A ball bearing in a plastic robot shoulder must not creep out of its seat. We need the piece that keeps it in.

Datum: the end face of the round tower that holds the bearing.

1. The tower is 50 mm in diameter. The bearing, 32 mm outside and 20 mm inside, lies 0.2 mm below its face.
2. Only the outer ring may be touched. The inner ring is 23.8 mm across, and a 23.5 mm hub turns through the middle.
3. Three M3 inserts sit in the tower's face on a 41 mm circle, 120 degrees apart.
4. A turning flange passes 5.3 mm above the face. A fixed lug stands outside a radius of 27 mm.
5. Load along the axis: the arm's weight, 2.7 N, when the robot lies on its side.
6. Two per robot, 20 a year, with no tooling.

The load is tiny, so room and contact settle the shape. A flat ring does the job, laser cut from 2 mm aluminium 5052-H32 and tumbled to take off the burrs.

Its hole is 29.5 mm. That overlaps the bearing's outer ring by 1.25 mm all round and stays 2.85 mm clear of the inner ring. The outside matches the tower at 50 mm, 2 mm short of the lug.

Three 3.4 mm holes on the 41 mm circle take M3 button screws. Ring and head together are 2 + 1.65 = 3.65 mm high, which leaves 1.65 mm under the turning flange. A cap screw's 3 mm head would leave only 0.3 mm.

The ring seats on the tower and not on the bearing. The 0.2 mm between them means that tightening the screws cannot squeeze the bearing.

CAD program (FreeCAD, mm):

```python
"""Shoulder retainer. Holds the bearing's outer ring."""

import math

import FreeCAD as App
import Part
from FreeCAD import Vector

CLEAR = {3: 3.4, 4: 4.5}
SHEET_T = 2
lip_d = 29.5
tower_d = 50
retainer_circle = 41


def polar(r, angle):
    return r * math.cos(math.radians(angle)), r * math.sin(math.radians(angle))


def retainer_screws():
    return [polar(retainer_circle / 2, a) for a in (90, 210, 330)]


ring = Part.makeCylinder(tower_d / 2, SHEET_T)
holes = [Part.makeCylinder(lip_d / 2, SHEET_T)]
for x, y in retainer_screws():
    holes.append(Part.makeCylinder(CLEAR[3] / 2, SHEET_T, Vector(x, y, 0)))

result = ring.cut(holes)
Part.show(result)
```
